This part turns with a 180 kg handling arm's swivel. It carries the upper arm on the reducer, holds the spur gears' grease and pushes the end stop. Heights are from the reducer's output face; angles run from the arm's front.

- Reducer: output Ø330, twelve M16 threads on Ø270, Ø132 input through the middle. Its fixed nose, Ø400, ends at -15.
- Turret: joint face at +85. On Ø466, nine M16 come from above (15, 40, 65, 90, 112, 138, 188, 284, 298°) and five from below (222, 268, 317, 333, 345°). Two 12 mm pins at 52 and 325°; the second is a diamond pin, whose Ø16 collar, 1.9 mm thick, lies 0.1 mm under the joint face.
- Wheel Ø390, from +40 to +71. Pinion Ø78, 228 mm out at 245°; its end screw reaches down to +17.
- Stop pin: Ø46 shank, 78 long, 270 mm out at 0°, shoulder at -6. In a crash it takes 160 kN sideways at -42.
- Setting gauge: at the swivel's zero its 6 mm pin enters the rim from outside, 8 mm deep, at 90° and +65.
- 400 a year.

The crash load decides the material: ductile iron yields locally at the pin, where a brittle iron could crack. A deep bowl with a lobe suits sand casting over one core, milled on both sides.

A Ø330 recess, 6 mm deep, centres the pan on the reducer. The floor is 34 mm thick, and the M16 heads are sunk in it to stay under the wheel. The gear room is about 204 mm in radius, some 8 mm clear of the wheel. Below the pinion a sump goes down to +14, 3 mm under the end screw.

The rim takes threads for the nine upper screws. At the other five it is counterbored from below, leaving 32 mm clamped. The stop pin's bore is 80 mm deep, in a boss with about 23 mm of iron round its mouth.

The model, in CadQuery:

```python
"""Gear pan. z = 0 is the floor under the arm, and the reducer's output face lies at z = 310; x points to the arm's front."""

import math
import cadquery as cq

X, Y, Z, O = cq.Vector(1, 0, 0), cq.Vector(0, 1, 0), cq.Vector(0, 0, 1), cq.Vector(0, 0, 0)


def ring(pcd, angles, centre=O):
    """Points on a bolt circle; a number gives that many, evenly spaced and half a step off x."""
    if isinstance(angles, int):
        angles = [(k + 0.5) * 360 / angles for k in range(angles)]
    return [centre + (X * math.cos(math.radians(a)) + Y * math.sin(math.radians(a))) * (pcd / 2) for a in angles]


DRAFT, STOCK, HOLDING_HOLE = 1.2, 3, 8.5  # castings
LEAD = 0.5
PIN_COLLAR = 2  # a diamond pin's collar stands out so far, and is sunk so deep
PITCH = {3: 0.5, 4: 0.7, 5: 0.8, 6: 1, 8: 1.25, 10: 1.5, 12: 1.75, 16: 2}
TAP_DRILL = {3: 2.5, 4: 3.3, 5: 4.2, 6: 5, 8: 6.8, 10: 8.5, 12: 10.2, 16: 14}
CLEARANCE = {3: 3.4, 4: 4.5, 5: 5.5, 6: 6.6, 8: 9, 10: 11, 12: 13.5, 16: 17.5}
COUNTERBORE = {3: 6.5, 4: 8, 5: 10, 6: 11, 8: 15, 10: 18, 12: 20, 16: 28}
ZERO_HOLE = (6, 8)  # reamed, one on each side of every joint: the setting gauge's two pins enter them only at the joint's zero
DECK = 195
OUTPUT_D, OUTPUT_HEIGHT = 330, 115  # the reducer's output, from its mounting face on the deck
PAN_BOTTOM, PAN_FLOOR, PAN_TOP, PAN_RADIUS, PAN_ROOM, SUMP_FLOOR = 304, 344, 395, 260, 204, 324
GEAR_MODULE, WHEEL_TEETH, PINION_TEETH = 3, 128, 24
SWIVEL_MOTOR = ring(GEAR_MODULE * (WHEEL_TEETH + PINION_TEETH), [245])[0]
TURRET_PCD = 466
DOG_AT, DOG_BOSS = cq.Vector(270, 0, PAN_BOTTOM), 48

# seats: point, way, diameter, depth, lead
PAN_SEAT = (Z * PAN_BOTTOM, -Z, OUTPUT_D, 6, LEAD)
DOG_SEAT = (DOG_AT, -Z, 46, 80, LEAD)

# screws to clear: points, way toward the heads, size, grip, sunk
OUTPUT_BOLTS = (ring(270, 12, Z * (DECK + OUTPUT_HEIGHT)), Z, 16, 16, 22)
PAN_SCREWS = (ring(TURRET_PCD, [222, 268, 317, 333, 345], Z * PAN_TOP), -Z, 16, 32, 48)

# screws to tap: points, way toward the heads, size, length, grip
TURRET_SCREWS = (ring(TURRET_PCD, [15, 40, 65, 90, 112, 138, 188, 284, 298], Z * PAN_TOP), Z, 16, 50, 24)

# plain holes: points, way, diameter, depth
TURRET_DOWELS = (ring(TURRET_PCD, [52, 325], Z * PAN_TOP), Z, 12, 16)
PAN_HOLDING = (ring(486, [78, 150, 205, 310, 340], Z * PAN_TOP), Z, HOLDING_HOLE, 50)
PAN_ZERO = ([cq.Vector(0, PAN_RADIUS - 0.5, 375)], Y, *ZERO_HOLE)


def outline(corners):
    """A polygon on XZ; a third number rounds that corner."""
    points = [cq.Vector(c[0], c[1], 0) for c in corners]
    sketch = cq.Workplane("XZ").moveTo(points[0].x, points[0].y)
    for k in range(1, len(corners)):
        p = points[k]
        if len(corners[k]) == 3:
            back = (points[k - 1] - p).normalized()
            ahead = (points[(k + 1) % len(points)] - p).normalized()
            reach = corners[k][2] / math.tan(back.getAngle(ahead) / 2)
            start, end = p + back * reach, p + ahead * reach
            sketch = sketch.lineTo(start.x, start.y).tangentArcPoint((end.x, end.y), relative=False)
        else:
            sketch = sketch.lineTo(p.x, p.y)
    return sketch.close()


def hull(circles, height):
    """The outline of a band round circles (u, v, radius), listed anticlockwise, at a height."""
    circles = [(cq.Vector(u, v, 0), r) for u, v, r in circles]
    pairs = list(zip(circles, circles[1:] + circles[:1]))
    normals = [math.atan2((q - p).y, (q - p).x) - math.acos((r - s) / (q - p).Length) for (p, r), (q, s) in pairs]
    band = cq.Workplane("XY", origin=(0, 0, height))
    for k, (p, r) in enumerate(circles):
        before, after = normals[k - 1], normals[k]
        angles = (before, before + (after - before) % math.tau / 2, after)
        start, middle, end = [(p.x + r * math.cos(a), p.y + r * math.sin(a)) for a in angles]
        band = band.lineTo(*start) if k else band.moveTo(*start)
        band = band.threePointArc(middle, end)
    return band.close()


def turned(profile, points=(O,), way=Z):
    """Revolves (radius, height) points about way, at each of the points."""
    piece = outline(profile).revolve(360, (0, 0), (0, 1)).val()
    return cq.Workplane("XY").newObject([piece.moved(cq.Location(cq.Plane(p, X, way))) for p in points])


def bore(at, way, d, depth, lead=0):
    """A bore in a face that looks along way."""
    r = d / 2
    mouth = [(r + lead, 0), (r, -lead)] if lead else [(r, 0)]
    return turned([(0, 0), *mouth, (r, -depth), (0, -depth)], [at], way)


def drill_point(d, depth):
    return [(d / 2, -depth), (0, -depth - 0.3 * d)]


def drill(points, way, d, depth, above=0):
    """Plain holes in a face that looks along way."""
    return turned([(0, above), (d / 2, above), *drill_point(d, depth)], points, way)


def reamer_drill(d):
    return round(d - (0.2 if d <= 13 else 0.5), 1)


def ream(points, way, d, depth):
    """Dowel holes, with a lead-in and the drilled hole under them."""
    r, drilled = d / 2, reamer_drill(d)
    return turned([(0, 0), (r + LEAD, 0), (r, -LEAD), (r, -depth), (drilled / 2, -depth), *drill_point(drilled, depth + 1)], points, way)


def pin_recess(points, way, d, depth):
    """The counterbore on the last of the dowel holes, in which the joint shuts in the diamond pin's collar."""
    return bore(points[-1], way, d + 2 * PIN_COLLAR + 1, PIN_COLLAR)


def tap(points, way, size, length, grip):
    """Tapped holes, drilled three pitches deeper than their thread."""
    r, core = size / 2, TAP_DRILL[size]
    thread = math.ceil(length - grip + 2 * PITCH[size])
    return turned([(0, 0), (r, 0), (r, -thread), (core / 2, -thread), *drill_point(core, thread + 3 * PITCH[size])], points, way)


def clear(points, way, size, grip, sunk):
    """Clearance holes, with their counterbores."""
    r, wide, top = CLEARANCE[size] / 2, COUNTERBORE[size] / 2, grip + sunk
    return turned([(0, 0), (r, 0), (r, grip), (wide, grip), (wide, top), (0, top)], points, way)


def blend(body, boss, radius):
    """Joins a boss to the body, and fillets the inside corners between them."""
    skins = [body.val().Shells()[0], boss.val().Shells()[0]]

    def between(edge):
        middle = cq.Vertex.makeVertex(*edge.positionAt(0.5).toTuple())
        return all(middle.distance(skin) < 0.005 for skin in skins)

    return body.union(boss).edges().filter(between).fillet(radius)


def gear_pan_body():
    top, lobe = PAN_TOP + STOCK, SWIVEL_MOTOR
    body = (
        hull([(0, 0, PAN_RADIUS), (lobe.x, lobe.y, 108)], top)
        .extrude(-50, taper=DRAFT)
        .faces("<Z").edges().fillet(12)
    )
    drum = turned([(0, PAN_BOTTOM - STOCK), (208, PAN_BOTTOM - STOCK), (210, 322, 20), (238, 350), (0, 350)])
    body = blend(body, drum, 12)
    sump = turned([(0, SUMP_FLOOR - 14), (62, SUMP_FLOOR - 14, 10), (84, 350), (0, 350)], [lobe])
    body = blend(body, sump, 12)
    dog_boss = hull([(190, 0, DOG_BOSS - 10), (DOG_AT.x, 0, DOG_BOSS)], top).extrude(-(top - PAN_BOTTOM + STOCK), taper=DRAFT)
    dog_core = turned([(0, -STOCK), (20.5, -STOCK), (17, 77, 6), (0, 77)], [DOG_AT])
    return body.union(dog_boss).cut(dog_core)


def gear_pan_core():
    top = PAN_TOP + STOCK + 1
    room = turned([(0, PAN_BOTTOM - 4), (69, PAN_BOTTOM - 4), (71, PAN_FLOOR, 4), (PAN_ROOM - 2, PAN_FLOOR, 5), (PAN_ROOM, top), (0, top)])
    sump = turned([(0, SUMP_FLOOR), (44, SUMP_FLOOR, 5), (47, top), (0, top)], [SWIVEL_MOTOR])
    return room.union(sump)


# the slab between the two machined faces
machined = cq.Workplane("XY", origin=(0, 0, PAN_BOTTOM)).box(800, 800, PAN_TOP - PAN_BOTTOM, centered=(True, True, False))

result = (
    gear_pan_body()
    .cut(gear_pan_core())
    .intersect(machined)
    .cut(bore(*PAN_SEAT))
    .cut(bore(*DOG_SEAT))
    .cut(clear(*OUTPUT_BOLTS))
    .cut(tap(*TURRET_SCREWS))
    .cut(clear(*PAN_SCREWS))
    .cut(ream(*TURRET_DOWELS))
    .cut(pin_recess(*TURRET_DOWELS))
    .cut(drill(*PAN_HOLDING))
    .cut(drill(*PAN_ZERO, above=1))
)
```
